- Inside a rack chiller, this part carries the electrics above the wet parts and shields them from the water tank, which stands left of x -114.
- Millimetres from the middle of the case's lower front edge: x right, y back, z up.
- Four M4 pillars end at z 111: (5, 82), (178, 82), (5, 272), (145, 272).
- Power supply, 1.2 kg, 120 x 215, centred on (111, 116); M4 at 64 x 194.
- Drive board centred on (-13, 165); M3 at 106 x 150.
- Snap-in mains rocker, opening 17 x 35, at x 188, z 146.5, just behind the 1.2 thick front panel.
- M4 screws arrive through the front panel at x -64, z 165.4 and x 203, z 165, and through the right side at y 162, z 120.5.
- A handle's backing bar fills x 198.5 to 210.5 up to z 123.5.
- The display's board stands behind the front panel: x -110 to -18, z 64 to 158, back to y 11.6.
- Fans below, right of x -13, must draw no air from above.
- Leads enter through grommets for 22 mm holes, and are tied to 13 push-in mounts for 4.8 mm holes.
- Cover's inside: x 213.8, z 174.8.
- 2,000 a year.

A single sheet serves as floor, splash wall and switch bracket: galvanised steel DX51D, 1.2 mm, laser cut and bent four times.

- **Splash wall:** the left edge turns up to z 172.4, 2.4 mm below the cover, to put steel between the tank and the mains parts. An arm runs forward from it to the front panel's screw at x -64. The tank reaches forward to y 10 and the power supply to y 8.5, so the wall starts at y 16, close behind the display's board. Started at y 30, it would leave 18.4 mm open below the arm, and water could splash through onto the supply. From x -78 to -17 the floor starts at y 16 too, or water could pass under the wall and come up there. Foam is to close the last 4.4 mm, and is asked of the display's designer: a strip 6 mm thick and 10 mm wide on the back of the board, along both edges. At the wall it stands 2.4 mm above the board, to meet the arm.
- **Front edge:** from x -17 to 166 the floor runs on to 0.5 mm behind the front panel. Started at x -13, where the fans' intake begins, it would leave a 5 mm hole beside the display's board; now 1 mm is left for the board to pass. It roofs the fans' intake and carries the supply's front screws.
- **Rocker bracket:** the switch sits here and not in the front panel, so the panel comes off without touching mains wiring. The bracket is 25 mm wide beside the backing bar and 38 mm above it, 1.5 mm clear both ways.
- **Right flange:** 18 mm high, it holds the nut for the side screw.
- **Lead holes:** three in the floor, and one high in the splash wall at z 154.

The part in FreeCAD (millimetres):

```python
"""Shelf."""

import math

import FreeCAD as App
import Part
from FreeCAD import Vector

WIDTH, HEIGHT = 430, 176
T, BEND_R = 1.2, 1.2  # sheet and inside radius
SETBACK = 1.5 * T + BEND_R  # from an outside corner to the end of its relief
SIDE, ROOF = WIDTH / 2 - T, HEIGHT - T  # inside of the cover
SILL = 18
INSIDE_HANDLES = 197
RELIEF, SEAM, CLINCH_EDGE = 6, 0.5, 7  # beside a flange; between sheets that shut air off; from a clinch nut to an edge
M4_WIDE = 5
CLINCH_D, STANDOFF_D = {3: 4.2, 4: 5.4}, {3: 4.2, 4: 7.1}  # holes for self-clinching nuts and standoffs by thread
HANDLE_Z = 68
BACKER = (12, 111, 5)
ROCKER_X = 188
ROCKER_Z = 146.5
ROCKER_HOLE = (17, 35)
PANEL_X = -64
CORE_Z = 86
BAFFLE_X = -13
SHELF_RISE, SHELF_Y, SHELF_SIDE_Y, SPLASH_X, ARM_H, BRACKET_X = 25, (16, 282), (154, 250), -78, 12, (172, 210)
FLOOR_X = -17  # left end of the floor's front part, 1 clear of the display's board
SHELF_Z, SPLASH_TOP = CORE_Z + SHELF_RISE, ROOF - T - BEND_R
SUPPLY_X = 111
SUPPLY_Y = 116
SUPPLY_BOLTS = (64, 194)
DRIVE_X = -13
DRIVE_Y = 165
DRIVE_HOLES = (106, 150)
GROMMET_HOLE = 22  # its bore of 19 passes each plug beside the leads that are already in
MOUNT_HOLE = 4.8
SENSOR_LANE_Z, ALARM_LANE_Z, SERIAL_LANE_Z = 154, 144, 164
RIGHT, LEFT, BACK, FRONT, UP = Vector(1, 0, 0), Vector(-1, 0, 0), Vector(0, 1, 0), Vector(0, -1, 0), Vector(0, 0, 1)


def grid(x, y, dx, dy):
    """Four places on the shelf, dx and dy apart, around x and y."""
    return [(UP, x + i * dx / 2, y + j * dy / 2, SHELF_Z) for i in (-1, 1) for j in (-1, 1)]


# each place is the way its hole points, then x, y and z
HEAD_SCREWS = [(FRONT, PANEL_X, 0, SPLASH_TOP - CLINCH_EDGE), (FRONT, BRACKET_X[1] - CLINCH_EDGE, 0, 165)]
COVER_SHELF = [(RIGHT, WIDTH / 2, 162, 120.5)]
SHELF_POSTS = [(UP, x, y, SHELF_Z) for x, y in ((5, 82), (178, 82), (5, 272), (145, 272))]
SUPPLY_SCREWS = grid(SUPPLY_X, SUPPLY_Y, *SUPPLY_BOLTS)
DRIVE_POSTS = grid(DRIVE_X, DRIVE_Y, *DRIVE_HOLES)
GROMMETS = {"pump": (UP, -27, 50, SHELF_Z + T), "fans": (UP, 12, 50, SHELF_Z + T), "feed": (UP, -22, 264, SHELF_Z + T),
            "signals": (LEFT, SPLASH_X, 66, SENSOR_LANE_Z)}
TIE_MOUNTS = {
    **{f"mains {k}": (UP, x, y, SHELF_Z + T) for k, (x, y) in enumerate(((198, 203), (181, 106)), 1)},
    "mains 3": (UP, 154, 254, SHELF_Z + T), "24 V": (UP, 55, 268, SHELF_Z + T),
    **{name: (LEFT, SPLASH_X, y, 124) for name, y in (("probe 2", 270), ("panel", 62))},
    **{name: (LEFT, SPLASH_X, y, SENSOR_LANE_Z) for name, y in (("probe 3", 248), ("sensors 1", 165), ("sensors 2", 102))},
    **{f"alarm {k}": (RIGHT, SPLASH_X + T, y, ALARM_LANE_Z) for k, y in enumerate((224, 180), 1)},
    **{f"serial {k}": (RIGHT, SPLASH_X + T, y, SERIAL_LANE_Z) for k, y in enumerate((238, 150), 1)}}


def block(xs, ys, zs):
    return Part.makeBox(xs[1] - xs[0], ys[1] - ys[0], zs[1] - zs[0], Vector(xs[0], ys[0], zs[0]))


def flange(start, end, back, rise, height, t=T):
    """A right-angle bend and its leg. start to end is the outside corner; the parent sheet lies toward back."""
    start, end = Vector(*start), Vector(*end)

    def at(u, v):
        return start + back * u + rise * v

    root = 1.5 * t + BEND_R
    r = t + BEND_R  # outside radius; the bend's centre is at (r, r)
    inner, outer = r - BEND_R * math.sqrt(0.5), r - r * math.sqrt(0.5)
    foot = Part.makePolygon([at(r, 0), at(root, 0), at(root, t), at(r, t)])
    inside = Part.Arc(at(r, t), at(inner, inner), at(t, r)).toShape()
    leg = Part.makePolygon([at(t, r), at(t, height), at(0, height), at(0, r)])
    outside = Part.Arc(at(0, r), at(outer, outer), at(r, 0)).toShape()
    section = Part.Face(Part.Wire(foot.Edges + [inside] + leg.Edges + [outside]))
    return section.extrude(end - start)


def pierce(places, d):
    return [Part.makeCylinder(d / 2, 8, Vector(x, y, z) - way * 4, way) for way, x, y, z in places]


z, top, (y0, y1) = SHELF_Z, SPLASH_TOP, SHELF_Y
head_x, head_z = HEAD_SCREWS[0][1], HEAD_SCREWS[0][3]
sheets = [
    block((SPLASH_X + SETBACK, SIDE - SETBACK), (y0, y1), (z, z + T)),
    flange(*[(SIDE, y, z) for y in SHELF_SIDE_Y], LEFT, UP, SILL),
    # splash wall toward the tank, up to the foam on the display's board, with an arm over the display
    flange((SPLASH_X, y0, z), (SPLASH_X, y1, z), RIGHT, UP, top - z),
    block((SPLASH_X, SPLASH_X + T), (T + SETBACK, y0), (top - ARM_H, top)),
    flange((SPLASH_X, T, top - ARM_H), (SPLASH_X, T, top), BACK, RIGHT, PANEL_X + CLINCH_EDGE - SPLASH_X),
    block((head_x - CLINCH_EDGE, head_x + CLINCH_EDGE), (T, 2 * T), (head_z - CLINCH_EDGE, head_z + CLINCH_EDGE)),
    # roof of the fans' intake, and bracket for the rocker
    block((FLOOR_X, BRACKET_X[0] - RELIEF), (T + SEAM, y0), (z, z + T)),
    block((BAFFLE_X, INSIDE_HANDLES), (T + SETBACK, y0), (z, z + T)),
    block((BAFFLE_X, SIDE - SETBACK), (T + BACKER[2] + 2, y0), (z, z + T)),
    flange((BRACKET_X[0], T, z), (INSIDE_HANDLES, T, z), BACK, UP, top - z),
    block((INSIDE_HANDLES, BRACKET_X[1]), (T, 2 * T), (HANDLE_Z + BACKER[1] / 2 + 1.5, top)),
]
shelf = sheets[0].multiFuse(sheets[1:]).removeSplitter()

w, h = ROCKER_HOLE
holes = [block((ROCKER_X - w / 2, ROCKER_X + w / 2), (T, 2 * T), (ROCKER_Z - h / 2, ROCKER_Z + h / 2))]
holes += pierce(HEAD_SCREWS + COVER_SHELF, CLINCH_D[4])
holes += pierce(SHELF_POSTS + SUPPLY_SCREWS, M4_WIDE)
holes += pierce(DRIVE_POSTS, STANDOFF_D[3])
holes += pierce(GROMMETS.values(), GROMMET_HOLE)
holes += pierce(TIE_MOUNTS.values(), MOUNT_HOLE)

result = shelf.cut(holes)
Part.show(result)
```
